- Drives the forearm's roll axis of a robot from a 400 W servo.
- Distances are from the servo's flange face.
- Shaft: 14 across, with its shoulder at 4 and its end at 30, a 5 mm key and an M5 thread in the end.
- Mating wheel: hardened spur gear, module 1.5, 56 teeth, 20°, its teeth from 23 to 35. The axes are 64.5 apart. Backlash 0.1 mm.
- The servo's 15 mm mounting plate lies round the shaft, with a 50 bore.
- Room: a bore of 54 down to 39, then 40 down to 51.
- Torque 1.3 N·m, peaks of 3.8, in both directions, up to 6,000 rpm, in grease.
- 300 a year.

The axes' distance sets the teeth: 2 × 64.5 / 1.5 − 56 = 30.

Load is no problem. The peak of 3.8 N·m puts 170 N on a tooth, about 26 N/mm² at its root. Wear at 6,000 rpm decides the material, so the pinion is 42CrMo4, turned and hobbed, with hardened teeth to match the wheel.

The teeth are 14 wide against the wheel's 12 and stand 1 mm past it at each side, so small errors along the shaft cost no contact. Behind them an 18 mm hub, 26 across, carries them clear of the mounting plate and bears on the shaft's shoulder.

The whole pinion is 32 long and stands 6 mm past the shaft's end. A washer on its front face and an M5 screw in the shaft can therefore clamp it against the shoulder. The keyway runs right through, so it can be broached.

CAD program (CadQuery, mm):

```python
"""Roll pinion. Its front face lies on z = 0, 36 from the servo's flange face, and z points to the servo."""

import math
import cadquery as cq

LEAD_IN = 0.6


def polar(r, degrees):
    return r * math.cos(math.radians(degrees)), r * math.sin(math.radians(degrees))


ROLL_SERVO_SHAFT = (14, 30, 5, 5)  # diameter, length, key width, tapped end
BACKLASH = 0.1
ROLL_MODULE = 1.5
ROLL_PINION_TEETH = 30
ROLL_FACE = 12
ROLL_PINION_SIZE = (26, ROLL_FACE + 2, 32)  # hub, face, length


def teeth_outline(module, teeth):
    """Involute spur teeth, 20 degrees, with a tooth on +x."""
    pitch = module * teeth / 2
    base, tip, root = pitch * math.cos(math.radians(20)), pitch + module, pitch - 1.25 * module

    def half(r):
        roll = math.acos(base / max(r, base))
        return math.degrees((math.pi * module - BACKLASH) / (4 * pitch) + math.tan(math.radians(20)) - math.radians(20) - math.tan(roll) + roll)

    radii = [base + (tip - base) * k / 4 for k in range(5)]
    step = 360 / teeth
    outline = cq.Workplane("XY").moveTo(*polar(root, -half(root)))
    for k in range(teeth):
        a = k * step
        outline = (
            outline.lineTo(*polar(base, a - half(base)))
            .spline([polar(r, a - half(r)) for r in radii[1:]], includeCurrent=True)
            .threePointArc(polar(tip, a), polar(tip, a + half(tip)))
            .spline([polar(r, a + half(r)) for r in radii[-2::-1]], includeCurrent=True)
            .lineTo(*polar(root, a + half(root)))
            .threePointArc(polar(root, a + step / 2), polar(root, a + step - half(root)))
        )
    return outline.close()


hub, face, length = ROLL_PINION_SIZE
bore, _, key_width, _ = ROLL_SERVO_SHAFT
keyway_depth = bore / 2 + 2.3  # DIN 6885, from the axis

# Teeth from z = 0 to face; the hub's end bears on the servo's shoulder.
pinion = (
    teeth_outline(ROLL_MODULE, ROLL_PINION_TEETH)
    .extrude(face)
    .union(cq.Workplane("XY").circle(hub / 2).extrude(length))
    .faces(">Z")
    .workplane()
    .hole(bore)
)
pinion = pinion.faces(">Z").edges().chamfer(LEAD_IN)
pinion = pinion.faces("<Z").edges(cq.selectors.RadiusNthSelector(0)).chamfer(LEAD_IN)

keyway = cq.Workplane("XY").box(keyway_depth, key_width, length, centered=(False, True, False))

result = pinion.cut(keyway)
```
